A drone's auger carries fertiliser from the hopper back to a spreader. When the auger stops, the granules must stop too, and that is this part's job.

Datum: aircraft centre at ground level, y forward, z up.

- Auger: 52 mm across, axis along y at x 0, z 150, feeding toward −y and ending at y −90.
- It lies in a trough with a 32 mm bottom radius and walls that rise as tangents, 29° off vertical, to a ceiling at z 210.
- Hopper opening above: y −54 to 114.
- Fixings: M4 screws in the ceiling at x ±48, y −70; ledges on the trough's walls at y 36, z 151.
- Granules: up to 5 mm, slope of repose 30° or more.
- Granules press down with up to 80 N in a hard landing.
- 3,000 a year.

Granules at rest run out at their slope of repose. Under a roof of the trough's own radius the passage is 64 mm high, so at 30°, with the drone level, they reach 64 / tan 30° = 111 mm. The roof is 117 mm long, from y 40 to −77, and covers 2.4 turns of the auger.

It is a half-round tunnel with 2.5 to 3 mm walls. It clears the auger by 5.7 mm or more, so a 5 mm granule is not crushed. Above it, at the rear edge of the hopper's opening, a 3 mm baffle fills the trough up to the ceiling, with 0.4 mm to spare at the walls, so nothing flows over the roof.

Two ears behind the baffle take the M4 screws. The front end rests on the ledges, so the 80 N is held at both ends.

Glass-filled nylon is moulded along the auger's axis; the tunnel widens to the rear to release its core. The ears' holes are drilled.

The model, in CadQuery:

```python
"""Auger shroud."""

import math
import cadquery as cq

SIDES = (1, -1)
CLEAR = {3: 3.4, 4: 4.5, 5: 5.5, 6: 6.6, 8: 9.0}
WALL = 3
FLANGE_Z = 210
AUGER_Z = 150
SHROUD_Y, BAFFLE_Y, SHROUD_SCREWS = (40, -77), -58, [(s * 48, -70) for s in SIDES]
SHROUD_EDGE_Z = AUGER_Z + 1
TROUGH_R, TROUGH_LEAN = 32, 29
CHUTE_Z = 100


def slope(degrees):
    return math.tan(math.radians(degrees))


def spun(profile):
    """A profile of (radius, y) revolved about the auger's axis."""
    return (
        cq.Workplane("YZ", origin=(0, 0, AUGER_Z))
        .polyline([(y, -r) for r, y in profile])
        .close()
        .revolve(360, (0, 0), (1, 0))
    )


def vee_half(r, z):
    """The half width, at a height, of a vee that touches a circle round the auger."""
    return r / math.cos(math.radians(TROUGH_LEAN)) + (z - AUGER_Z) * slope(TROUGH_LEAN)


def shroud_tunnel():
    front, rear = SHROUD_Y
    return spun([(0, rear), (TROUGH_R + 0.9, rear), (TROUGH_R - 0.3, front), (0, front)])


def shroud_moulding():
    """A roof over the last two and a half turns and a baffle above it, so that granules pass only while the auger turns"""
    front, rear = SHROUD_Y
    r = TROUGH_R
    roof = spun([(0, rear), (r + 3.4, rear), (r + 3.7, BAFFLE_Y), (r + 2.7, front), (0, front)])
    below = (
        cq.Workplane("YZ")
        .polyline([(rear, AUGER_Z + 0.3), (BAFFLE_Y, AUGER_Z), (front, SHROUD_EDGE_Z), (front, CHUTE_Z), (rear, CHUTE_Z)])
        .close()
        .extrude(2 * r, both=True)
    )
    low, high = [vee_half(TROUGH_R - 0.4, z) for z in (AUGER_Z, FLANGE_Z)]
    baffle = (
        cq.Workplane("XZ", origin=(0, BAFFLE_Y, 0))
        .polyline([(-low, AUGER_Z), (low, AUGER_Z), (high, FLANGE_Z), (-high, FLANGE_Z)])
        .close()
        .extrude(WALL)
    )
    tab_height = WALL + 0.1
    tabs = (
        cq.Workplane("XZ", origin=(0, BAFFLE_Y - WALL, 0))
        .pushPoints([(x, FLANGE_Z - tab_height / 2) for x, _ in SHROUD_SCREWS])
        .rect(14, tab_height)
        .extrude(BAFFLE_Y - WALL - rear, taper=0.6)
    )
    return roof.cut(below).union(baffle).union(tabs).cut(shroud_tunnel())


blank = shroud_moulding()
holes = (
    cq.Workplane("XY", origin=(0, 0, FLANGE_Z))
    .pushPoints(SHROUD_SCREWS)
    .circle(CLEAR[4] / 2)
    .extrude(-WALL)
)

result = blank.cut(holes)
```
